- Job: the shaft that carries and turns the rear rotor of a 5.1 kg model helicopter at 1,600 rpm. Heights are measured down from the rotor hub's centre.
- Hub: 10.02 mm socket from 6.5 to 20, with a 3 mm shanked bolt across it at 15.5.
- Swash follower: set screw at 24. Seen from above, the hub bolt lies 70 degrees clockwise of that screw.
- A polymer ball with a 10.05 mm bore slides between 33 and 51.
- Two 10 mm bore bearings, centred at 67.5 and 210.5. Thrust collars between them have set screws at 73.8 and 204.2, in line with the follower's.
- Belt pulley from 219 to 245.9, with a 3 mm shanked bolt at 223, parallel to the hub's. The belt pulls at 236.5.
- Loads: 2.7 N m peak torque, 25 N lift, 230 N belt pull.
- Ten a year.

The belt sets the stress. It pulls 26 mm below the lower bearing, so 230 N bends the mast with 6 N m. A 10 mm tube with a 5.6 mm bore sees about 70 MPa there, little for 42CrMo4, so a solid bar would only add weight.

Seamless tube is cut to 238.9 mm and ground, because bearings and the sliding ball share one surface. The top ends 0.5 mm short of the hub's socket floor, and the tube runs through the whole pulley.

Torque passes through bolts in two 3.03 mm reamed holes: 2.7 N m is 270 N at each wall, or 38 MPa in the bolt. Three ground flats, 0.4 mm deep and 3.4 mm long, take the set screws. They keep burrs off the running surface, and none lies in the ball's travel. The 70 degrees between holes and flats fixes the swashplate's timing without any setting.

The model, in CadQuery:

```python
"""Rear mast. z points up from the rotor hub's centre, so the brief's heights are negative here."""

import cadquery as cq

FITTED_HOLE = 3.03
FLAT, FLAT_L = 0.4, 3.4  # depth and length of a shaft's flat under a set screw
EDGE = 0.3  # edge break and lead-in of turned pieces
MAST_D, MAST_TOP = 10, -7
MAST_BORE = 5.6
BLOCK_T = 8
HEAD_BLOCK_W, REAR_BLOCK_W = -62, -216  # their outer faces
COLLAR_SCREW = 3.8
BELT_W = 15
PULLEY_HUB_L = 8
PULLEY_FLANGE_T = 1.2
PULLEY_FACE = BELT_W + 1.5
PULLEY_BOLT = 4
PULLEY_L = PULLEY_HUB_L + 2 * PULLEY_FLANGE_T + PULLEY_FACE
PULLEY_TOP = -219  # along the rear mast; the rear belt's pulleys have their hubs up
PULLEY_BOLT_W = PULLEY_TOP - PULLEY_BOLT
HUB_BOLT_W = -15.5
SWASH_LEAD = 70
FOLLOWER_W = -24

MAST_FLATS = [FOLLOWER_W, HEAD_BLOCK_W - BLOCK_T - COLLAR_SCREW, REAR_BLOCK_W + BLOCK_T + COLLAR_SCREW]  # under the set screws of follower and collars


def shaft(low, high, crossings, seats, angle=0):
    """The flats face +x, and the cross holes lie at the angle to them."""
    holes = (
        cq.Workplane("YZ")
        .pushPoints([(0, w) for w in crossings])
        .circle(FITTED_HOLE / 2)
        .extrude(MAST_D, both=True)
        .rotate((0, 0, 0), (0, 0, 1), angle)
    )
    flats = (
        cq.Workplane("XY")
        .pushPoints([(MAST_D / 2 - FLAT, 0, w) for w in seats])
        .box(MAST_D, MAST_D, FLAT_L, centered=(False, True, True))
    )
    return (
        cq.Workplane("XY", origin=(0, 0, low))
        .circle(MAST_D / 2)
        .circle(MAST_BORE / 2)
        .extrude(high - low)
        .faces("<Z or >Z")
        .edges()
        .chamfer(EDGE)
        .cut(holes)
        .cut(flats)
    )


def make_rear_mast():
    """The follower's flat and the head bolt's hole clock the swashplate's lead."""
    return shaft(PULLEY_TOP - PULLEY_L, MAST_TOP, (HUB_BOLT_W, PULLEY_BOLT_W), MAST_FLATS, -SWASH_LEAD)


result = make_rear_mast()
```
